In a robot arm, a crank at the shoulder pulls a rod that moves the elbow. This part joins crank and rod. Measure along its axis from the middle of the rod's bearing.

- Rod bearing: spherical roller, 25 mm bore, 23 wide. It must be held endways both ways, yet come off for service.
- Rod's eye: beyond the bearing, toward the crank, it has a lip of 45.4 mm bore from 11.5 to 16 mm. The bearing lets the rod rock about its own length; the part must limit that.
- Crank: iron, face at 19 mm, back at 50 mm, with a 30 mm through bore, chamfered 0.8 mm at the face.
- Load: up to 14.5 kN across the bearing's middle, in both directions. No looseness in the crank.
- Works in the open, in dust.
- One per robot, 1,000 a year.

The load reverses, so the pin must sit tight in the crank and be strong where it overhangs. It is turned from 42CrMo4, with both seats ground.

At the bearing's shoulder the 25 mm section sees 14,500 × 11.5 / 1,534 = 109 MPa. At the crank's face the 30 mm section sees 14,500 × 19 / 2,651 = 104 MPa. Both are low for this steel, and small fillets ease the corners.

- The crank seat is 0.04 mm oversize. An M10 thread in its end lets a screw and washer draw the collar onto the crank's face. The pin stops 1 mm short of the back, so the washer pulls on the crank and not on the pin alone.
- The collar is 45 mm across. It runs in the eye's lip with 0.2 mm all round, and so limits the rocking.
- A 31 mm step meets only the bearing's inner ring; a circlip groove holds the other side.

The part in CadQuery (millimetres):

```python
"""Crank pin."""

import cadquery as cq

PITCH = {10: 1.5}
TIGHT = 0.04
K5 = 0.01
EDGE = 0.5
LEVER_FACE, CRANK_WEB, PIN_SEAT = 19, 50, 30
ROD_BEARING_BORE, ROD_BEARING_WIDTH = 25, 23  # 22205, ISO 15
PIN_COLLAR = 45
PIN_SHOULDER = 31
ROD_BEARING_HALF = ROD_BEARING_WIDTH / 2
CLIP_GROOVE, CLIP_WIDTH = 23.9, 1.3  # DIN 471
CRANK_PIN_END, PIN_TIP = CRANK_WEB - 1, -ROD_BEARING_HALF - 4.5
BEARING_FILLET, WEB_FILLET = 0.5, 0.8
SHOULDER_EDGE = 0.4
TAP, TAP_DEPTH = 10, 20

journal = (ROD_BEARING_BORE + K5) / 2
shoulder = PIN_SHOULDER / 2
collar = PIN_COLLAR / 2
seat = (PIN_SEAT + TIGHT) / 2
collar_foot = ROD_BEARING_HALF + 1

# the turned piece, every outside edge chamfered
pin = (
    cq.Workplane("XZ")
    .moveTo(0, PIN_TIP)
    .lineTo(journal - EDGE, PIN_TIP)
    .lineTo(journal, PIN_TIP + EDGE)
    .lineTo(journal, ROD_BEARING_HALF - BEARING_FILLET)
    .tangentArcPoint((journal + BEARING_FILLET, ROD_BEARING_HALF), relative=False)
    .lineTo(shoulder - SHOULDER_EDGE, ROD_BEARING_HALF)
    .lineTo(shoulder, ROD_BEARING_HALF + SHOULDER_EDGE)
    .lineTo(shoulder, collar_foot)
    .lineTo(collar - EDGE, collar_foot)
    .lineTo(collar, collar_foot + EDGE)
    .lineTo(collar, LEVER_FACE - EDGE)
    .lineTo(collar - EDGE, LEVER_FACE)
    .lineTo(seat + WEB_FILLET, LEVER_FACE)
    .tangentArcPoint((seat, LEVER_FACE + WEB_FILLET), relative=False)
    .lineTo(seat, CRANK_PIN_END - EDGE)
    .lineTo(seat - EDGE, CRANK_PIN_END)
    .lineTo(0, CRANK_PIN_END)
    .close()
    .revolve(360, (0, 0), (0, 1))
)

# clip groove
groove = (
    cq.Workplane("XY", origin=(0, 0, -ROD_BEARING_HALF - CLIP_WIDTH))
    .circle(PIN_SEAT)
    .circle(CLIP_GROOVE / 2)
    .extrude(CLIP_WIDTH)
)
pin = pin.cut(groove)

# tapped hole, its core drilled two pitches deeper
pin = (
    pin.faces(">Z").workplane(origin=(0, 0, CRANK_PIN_END))
    .hole(TAP - PITCH[TAP], TAP_DEPTH + 2 * PITCH[TAP])
    .faces(">Z").workplane(origin=(0, 0, CRANK_PIN_END))
    .hole(TAP, TAP_DEPTH)
)

result = pin
```
